On a lifting roller deck, a gearmotor in the middle must drive a roller from its outer end. A cross shaft passes the torque on. Positions run across the deck from its centre line.
- Four bearings of 50 mm bore sit in lugs at -660, -180, 115 and 810 mm. The last one's inner ring ends at 822 mm.
- The driven sprocket's teeth are at 10 mm and the driving sprocket's at -805 mm. Both have 21 teeth for 12.7 mm chain, a 50 mm bore, a 14 x 9 x 45 mm key, and a hub whose middle lies 19 mm toward plus.
- Torque is 300 N m at 41 rpm, with peaks of 450 N m.
- Set screws hold hubs and bearings.
- The shaft is exposed to paper dust. 30 a year.

The outer sprocket hangs beyond the last bearing, and that sets the stress. With 21 teeth its pitch radius is 42.6 mm, so at the peak the chain pulls with 450 / 0.0426 = 10.6 kN. At 144 mm from the bearing's middle this gives 1.5 kN m, or 124 MPa in a 50 mm shaft, and the torque adds little. C45 is strong enough as supplied.

Bright bar already has the diameter and finish that the bearings need, so it is only sawn to 1,637 mm, from -815 to 822 mm. With one diameter throughout, lugs and sprockets can be slid on from both ends before the set goes onto the deck.

Two keyways, 5.5 mm deep, are milled on the same side at -786 and 29 mm. The bare stretches between the seats are painted against rust once lugs and sprockets are in place, as these would not slide over paint.

CAD program (CadQuery, mm):

```python
"""Countershaft."""

import cadquery as cq

ROWS_Y = (783, 805)
STUB_ROW = 50
DECK_LUG_Y = (-660, -180, 115, 810)
DECK_MOTOR_Y = -105
DECK_GEAR_WIDTH = 130
# Sprockets ISO 606 08B-1
TOOTH = 7
HUB_L = 45
BORE = 50
KEY_WIDTH, KEY_LENGTH, KEY_DEPTH = 14, 45, 5.5  # key DIN 6885

KEY_OFFSET = (HUB_L - TOOTH) / 2  # from a sprocket's teeth to the middle of its hub
DECK_ROW_Y = DECK_MOTOR_Y + DECK_GEAR_WIDTH / 2 + STUB_ROW
COUNTER_KEYS = [y + KEY_OFFSET for y in (-ROWS_Y[1], DECK_ROW_Y)]

start, end = -ROWS_Y[1] - 10, DECK_LUG_Y[-1] + 12

shaft = cq.Workplane("XZ", origin=(0, start, 0)).circle(BORE / 2).extrude(start - end)

key_seats = (
    cq.Workplane("XY", origin=(0, 0, BORE / 2 - KEY_DEPTH))
    .pushPoints([(0, y) for y in COUNTER_KEYS])
    .slot2D(KEY_LENGTH, KEY_WIDTH, 90)
    .extrude(2 * KEY_DEPTH)
)

result = shaft.cut(key_seats)
```
